Two of these upright plates, one on each side, hold an 8 g camera in a quadcopter's nose. Origin: the standoff axis, at the floor's top face; sizes in mm.

- The floor is 3 thick, with slots 2.1 x 5.6, their corners rounded to a radius of 0.6, at the origin and 10.7 ahead. The roof is 1.5 thick, with one such slot above the origin, and ends 9.8 ahead. Standoffs 30 long and 5 across set the gap, their sides 1 outside the plate.
- The camera has M2 side holes at its pivot and 6.3 below. Screw heads are 3.8 across.
- Its lower rear corner is 16.6 from the pivot. The lens ring reaches 14.7 ahead of the pivot and 10.8 below it.
- Tilt 0 to 50 degrees up, set by hand and held in a 4 N knock.
- Guard the lens, stay out of a wide picture, and don't rattle.
- 3,000 a year, one pattern for both sides.

I place the pivot first. At 17.4 mm up, the camera's rear corner clears the floor by 0.8 mm. At 6.1 mm ahead of the standoff, the screw head clears it by 1.7 mm. A slot of 6.3 mm radius below the pivot lets a lock screw travel 60 degrees and stops it at both ends.

The plate is routed from 2 mm phenolic laminate to fit the slots. Two tabs go down and one up. They are 4.8 mm long, so their square edges meet the slots' round corners with less than 0.05 mm of play each way. Between shoulders it measures 30.1 mm against the 30 mm standoffs, so the roof clamps it. Small round reliefs at the tab roots let the edges seat fully, since a cutter cannot leave a sharp inside corner.

The front edge is an arc of 17.1 mm about the pivot, rising ahead of the roof to its top face, with a curved window behind it. From about 10 degrees of tilt upwards the lens ring still stands about 1 mm proud. I accept that, because a larger arc brings the plate's edge closer to the picture. Below that tilt the ring stands out further, up to 2.6 mm with the camera level, because the plate's edge slopes back under the arc. The lens is least guarded there, and that I don't accept. The plate as drawn must change: the same 17.1 mm arc has to run on to at least 40 degrees below the pivot's level, past the ring's lower edge at 36 degrees, before the plate's edge turns back. The ring then stands about 1 mm proud there too (18.2 mm from the pivot against 17.1), and the plate's edge comes no closer to the picture.

CAD program (build123d, mm):

```python
"""Camera plate. Drawn flat: its x runs to the frame's tail, its y is up."""

from math import copysign
from build123d import *

M2_HOLE = 2.2
BOTTOM_T = 3
TOP_T = 1.5
CHEEK_T = 2
STANDOFF_L = 30
FRONT_Y = -42.5
TAB_L, TAB_PITCH, TAB_LEAD = 4.8, 10.7, 0.3
ROOT_R, ROOT_OUT = 0.6, 0.4  # dog-bone at a tab's root, so that the edge seats right up to it
PINCH = 0.1  # the camera plates are taller than the standoffs, so the roof clamps them once it is screwed down
CHEEK_H = STANDOFF_L + PINCH
HORN_Y = -52.3
PIVOT_Y, PIVOT_Z = -6.1, 17.4
TILT_R, TILT_SLOT_W, TILT_MAX = 6.3, 2.2, 60
GUARD_R, GUARD_CROWN_R, GUARD_CHIN_R = 17.1, 7, 5
GUARD_SLOT_R, GUARD_SLOT_W, GUARD_SLOT_FROM, GUARD_SLOT_ARC = 12.1, 3.9, 141, 52
CHEEK_BACK_Y, CHEEK_STEP_Y = 8.7, HORN_Y - FRONT_Y - 0.2
CHEEK = [(-16.8, 0, 0.3), (CHEEK_BACK_Y, 0, 0.3), (CHEEK_BACK_Y, 5.6, 2), (3.9, 11.4, 1.1), (5.8, 20.7, 1.5), (CHEEK_BACK_Y, 23.7, 1.5),
         (CHEEK_BACK_Y, CHEEK_H, 0.5), (CHEEK_STEP_Y, CHEEK_H, 0), (CHEEK_STEP_Y, CHEEK_H + TOP_T, 0.5),
         (-26, CHEEK_H + TOP_T, 0), (-26, 13.9, 0), (-16.3, 6.4, 1.1)]


def outline(corners):
    """A sketch through corners (x, y, radius)."""
    with BuildSketch() as sketch:
        with BuildLine():
            Polyline(*[c[:2] for c in corners], close=True)
        make_face()
        for x, y, r in corners:
            if r:
                fillet(sketch.vertices().sort_by_distance((x, y, 0))[0], r)
    return sketch.sketch


pivot, blank, top = (PIVOT_Y, PIVOT_Z), outline(CHEEK), CHEEK_H + TOP_T
tabs = [(-TAB_PITCH, 0, -BOTTOM_T), (0, 0, -BOTTOM_T), (0, CHEEK_H, TOP_T)]  # middle, root, reach
with BuildSketch() as guard:
    with Locations(pivot):
        Circle(GUARD_R)
    with Locations((CHEEK[0][0], 0)):
        Rectangle(2 * GUARD_R, PIVOT_Z, align=Align.MIN)
    with Locations((PIVOT_Y, 0)):
        Rectangle(GUARD_R, top, align=Align.MIN)
with BuildPart() as plate:
    with BuildSketch() as plan:
        add(blank)
        add(guard.sketch, mode=Mode.INTERSECT)
        fillet(plan.vertices().group_by(Axis.Y)[-1].sort_by(Axis.X)[0], GUARD_CROWN_R)
        fillet(plan.vertices().filter_by_position(Axis.Y, 0, PIVOT_Z).sort_by(Axis.X)[0], GUARD_CHIN_R)
        for middle, root, reach in tabs:
            with Locations((middle, root + reach / 2)):
                RectangleRounded(TAB_L, abs(reach), TAB_LEAD)
            with Locations((middle, root)):
                Rectangle(TAB_L, abs(reach))
            with Locations((middle, root + copysign(ROOT_OUT, reach))), GridLocations(TAB_L + 2 * ROOT_OUT, 0, 2, 1):
                Circle(ROOT_R, mode=Mode.SUBTRACT)
        with Locations((CHEEK_STEP_Y + ROOT_OUT, CHEEK_H + ROOT_OUT)):
            Circle(ROOT_R, mode=Mode.SUBTRACT)
    extrude(amount=CHEEK_T, dir=(0, 0, 1))
    with BuildSketch():  # the window behind the lens guard, and the lock screw's slot
        SlotArc(CenterArc(pivot, GUARD_SLOT_R, GUARD_SLOT_FROM, GUARD_SLOT_ARC, mode=Mode.PRIVATE), GUARD_SLOT_W)
        SlotArc(CenterArc(pivot, TILT_R, 270 - TILT_MAX, TILT_MAX, mode=Mode.PRIVATE), TILT_SLOT_W)
    extrude(amount=CHEEK_T, dir=(0, 0, 1), mode=Mode.SUBTRACT)
    with Locations(pivot):
        Hole(M2_HOLE / 2)

result = plate.part
```
